Background: the core of a clamp that seals a glass vial. A threaded body turns in it and drives a ram down; six levers hang below, and four of them take the reaction.

Datum: clamp axis, heights above the bench, mm.

- Thrust: 465 N working, 900 N at most, upward through a 6804 bearing (20 × 32 × 7) from 262 to 269.
- A gear cup, 48 across, turns from 271.3 to 280. A plate with a 49.96 spigot, 3.5 long, closes the top at 284, with M3 screws on radius 28 at 130°, 230° and 335°.
- Lever carrier, top at 258: M4 screws at (24, -9) and (-24, 9), 3 mm pins at (24, 9) and (-24, -9). The levers' 3 mm pivots lie in open seats, centred on radius 17 at 256.45.
- Lever heads, 4 thick, swing up to 260 at 45°, 90°, 135°, 225°, 270° and 315°. Springs 4.2 across, 10.4 long, press on those at 90° and 270°, on radius 26.5.
- Cover screw M3 from +x, at 277.
- Cover inside: radius 32.
- 300 a year.

Bearing seat and spigot bore must share an axis, so the housing is turned from 6061 in two chuckings, 62 mm across and 26 mm high.

The bearing is pressed in from below, against a shoulder 1.5 mm thick that overhangs it by 2 mm. At 900 N the shoulder shears with 900 / (2π × 16 × 1.5) = 6 MPa and bends with about 25 MPa. Above it the bore opens to 50 mm for the gear cup and the plate's spigot, which leaves a 6 mm wall for the M3 threads.

The underside is flat and lies 0.05 mm over the pivot pins, so it shuts them in their seats without clips. Six slots, 5 mm wide and 3 mm deep, give the levers' heads room and end 1 mm below the bearing. Two pockets, 10 mm deep, hold the springs.

The two M4 threads carry 450 N each at worst.

CAD program (FreeCAD, mm):

```python
"""Clamp housing. Its underside shuts the pivot pins in their seats."""

import FreeCAD as App
import Part
from FreeCAD import Vector
from math import cos, radians, sin

UP = Vector(0, 0, 1)
DOWN = Vector(0, 0, -1)
FRONT = Vector(-1, 0, 0)
PITCH = {2: 0.4, 2.5: 0.45, 3: 0.5, 4: 0.7, 5: 0.8, 6: 1}
DOWEL_HOLE = {2: 1.98, 3: 2.98, 4: 3.98, 6: 5.98}
LEAD_IN = 0.4


def polar(radius, angle):
    return radius * cos(radians(angle)), radius * sin(radians(angle))


def level(points, z):
    return [Vector(x, y, z) for x, y in points]


HOUSING_R = 31
HOUSING_Z = (258, 284)
PIVOT_R = 17
LEVER_T = 4
LEVER_TOP = 260
FINGER_ANGLES, JAW_ANGLES, JAW_SPRING_R = (45, 135, 225, 315), (90, 270), 26.5
CARRIER_SCREWS = [(24, -9), (-24, 9)]
CARRIER_PINS = [(24, 9), (-24, -9)]
REAR_COVER_SCREW = (36.5, 0, 277)
LID_SCREWS = [polar(28, angle) for angle in (130, 230, 335)]


def rods(starts, d, length, way=UP):
    return [Part.makeCylinder(d / 2, length, start, way) for start in starts]


def cones(starts, d0, d1, length, way=UP):
    return [Part.makeCone(d0 / 2, d1 / 2, length, start, way) for start in starts]


def holes(shape, mouths, d, depth, way=DOWN):
    return shape.cut(rods(mouths, d, depth, way))


def tapped(shape, mouths, size, depth, way=DOWN):
    """Blind threads, with the core hole four pitches deeper."""
    shape = holes(shape, mouths, size, depth, way)
    return holes(shape, mouths, round(size - PITCH[size], 1), depth + 4 * PITCH[size], way)


def led_in(shape, mouths, d, depth, way=DOWN, lead=LEAD_IN):
    """Holes with a chamfer at the mouth, for what is put in blind."""
    shape = holes(shape, mouths, d, depth, way)
    return shape.cut(cones(mouths, d + 2 * lead, d, lead, way))


def turned(profile):
    """A section of (radius, z) corners, revolved about z."""
    points = [Vector(r, 0, z) for r, z in profile]
    section = Part.Face(Part.makePolygon(points + points[:1]))
    return section.revolve(Vector(0, 0, 0), UP, 360)


def across_x(points, x):
    return [Vector(x, y, z) for y, z in points]


HOUSING = [(16.4, 258), (HOUSING_R, 258), (HOUSING_R, 284), (25.4, 284), (25, 283.6), (25, 270.5), (14, 270.5), (14, 269), (15.99, 269), (15.99, 258.4)]  # seat for a 6804 bearing


def round_levers(shape):
    return [shape.rotated(Vector(0, 0, 0), UP, angle) for angle in FINGER_ANGLES + JAW_ANGLES]


def head_slots(height):
    r = (LEVER_T + 1) / 2
    x0, x1 = PIVOT_R - 12.2 / 2 + r, PIVOT_R + 12.2 / 2 - r
    z = HOUSING_Z[0]
    outline = Part.Wire([
        Part.LineSegment(Vector(x0, -r, z), Vector(x1, -r, z)).toShape(),
        Part.Arc(Vector(x1, -r, z), Vector(x1 + r, 0, z), Vector(x1, r, z)).toShape(),
        Part.LineSegment(Vector(x1, r, z), Vector(x0, r, z)).toShape(),
        Part.Arc(Vector(x0, r, z), Vector(x0 - r, 0, z), Vector(x0, -r, z)).toShape(),
    ])
    return round_levers(Part.Face(outline).extrude(UP * height))


housing = turned(HOUSING)
housing = housing.cut(head_slots(LEVER_TOP + 1 - HOUSING_Z[0]))
housing = tapped(housing, level(CARRIER_SCREWS, HOUSING_Z[0]), 4, 8.5, UP)
housing = holes(housing, level(CARRIER_PINS, HOUSING_Z[0]), DOWEL_HOLE[3], 5, UP)
housing = led_in(housing, level([polar(JAW_SPRING_R, angle) for angle in JAW_ANGLES], HOUSING_Z[0]), 4.6, 10, UP)
housing = tapped(housing, level(LID_SCREWS, HOUSING_Z[1]), 3, 6)
housing = holes(housing, across_x([REAR_COVER_SCREW[1:]], HOUSING_R), 3, 7, FRONT)

result = housing
Part.show(result)
```
